When the trigger of a spray gun is pulled, a 5 mm cross pin moves back along the paint needle and must push this collar, and the needle with it, only after 0.6 mm of free travel. Taking the needle's shoulder as datum, the needle is 2.72 mm in diameter for 4.5 mm ahead of it and 3.2 mm behind it; the pin's rear side rests 5.6 mm ahead, a 7.25 mm guide bore in the body begins 3.6 mm behind, and the return spring (6.8 mm outside, 5.2 mm inside, 15 to 20 N) starts 6.5 mm behind. The collar travels 3 mm, must come out rearward through the guide bore with the needle, may see 365 N from the pin in a hard squeeze, and is needed 30,000 times a year.

The free travel is set by one length: the collar's front part is 5 mm long, so it ends 0.6 mm short of the pin when its inner step rests on the needle's shoulder. No adjustment is needed in assembly.

It is turned from brass C360, which presses onto the stainless needle without galling. The front 5 mm is reamed to 2.70 mm, a 0.02 mm press. The press carries the return spring's 15 to 20 N forward to the needle, which shuts it; over 4.5 mm of length and with a friction of 0.1 that takes about 5 MPa of grip, and a 0.02 mm press gives far more. The pin's 365 N goes through the step onto the shoulder, 2.2 mm² of contact at about 165 MPa. Behind the step the bore opens to 3.4 mm and clears the needle's tail.

The outside is 7 mm, free in the 7.25 mm bore and wide enough for the spring. With 11.5 mm of length it reaches 2.9 mm into that bore when the needle is shut. Both ends have 0.3 mm chamfers.

The part in FreeCAD (millimetres):

```python
"""Needle collar, with its front end at z = 0 and z to the rear; its step, at z = 5, rests on the needle's shoulder."""

import FreeCAD as App
import Part
from FreeCAD import Vector

NEEDLE_TAIL_D = 3.2
COLLAR_D, COLLAR_L = 7, 11.5
COLLAR_GRIP = 5
COLLAR_SEAT_D = 2.7

collar = Part.makeCylinder(COLLAR_D / 2, COLLAR_L)
rims = [e for e in collar.Edges if isinstance(e.Curve, Part.Circle)]
collar = collar.makeChamfer(0.3, rims)

seat = Part.makeCylinder(COLLAR_SEAT_D / 2, COLLAR_L + 2, Vector(0, 0, -1))
bore = Part.makeCylinder(
    (NEEDLE_TAIL_D + 0.2) / 2, COLLAR_L - COLLAR_GRIP + 1, Vector(0, 0, COLLAR_GRIP)
)
collar = collar.cut(seat).cut(bore)

result = collar
Part.show(result)
```
